The drone holds its height by an air-pressure sensor, and gusts from the propellers or light on the chip upset the reading. Cover the sensor without sealing it.

It sits on the lower of two stacked circuit boards, centred at (1.9, -4.8) mm from the boards' common centre. The facing surfaces are 3.9 mm apart, and the sensor stands more than 0.4 mm high. A connector's back face lies at y -9.3.

The lower board floats on soft mounts that isolate a gyroscope, so the cover must not couple the boards stiffly. It should come fixed to the upper board, to go on when that board is lowered. Dry air, no load. 30,000 a year.

Open-cell foam lets slow pressure changes through and damps gusts, and in black it keeps light off the chip. It is also soft enough not to bridge the floating board. I cut it from self-adhesive sheet on a steel-rule die and stick it under the upper board.

At 3.5 mm thick, its free face would hang 0.4 mm above the lower board. The sensor is taller than that, so the foam always rests on it and is squeezed only by the difference. It never presses on the board around it.

A 4.5 mm square with 0.6 mm corners covers the sensor with a border for hand placing, and stays about 2.2 mm clear of the connector.

The model, in OpenSCAD:

```openscad
// Sensor foam, centred on the sensor. Its free face is at z = 0, and its top sticks to the upper board.

$fn = 96;

PAD_R = 0.6;
FOAM_W = 4.5;
FOAM_T = 3.5;
length = FOAM_W;
width = FOAM_W;
thickness = FOAM_T;

linear_extrude(thickness)
    offset(r = PAD_R)
        square([length - 2 * PAD_R, width - 2 * PAD_R], center = true);
```
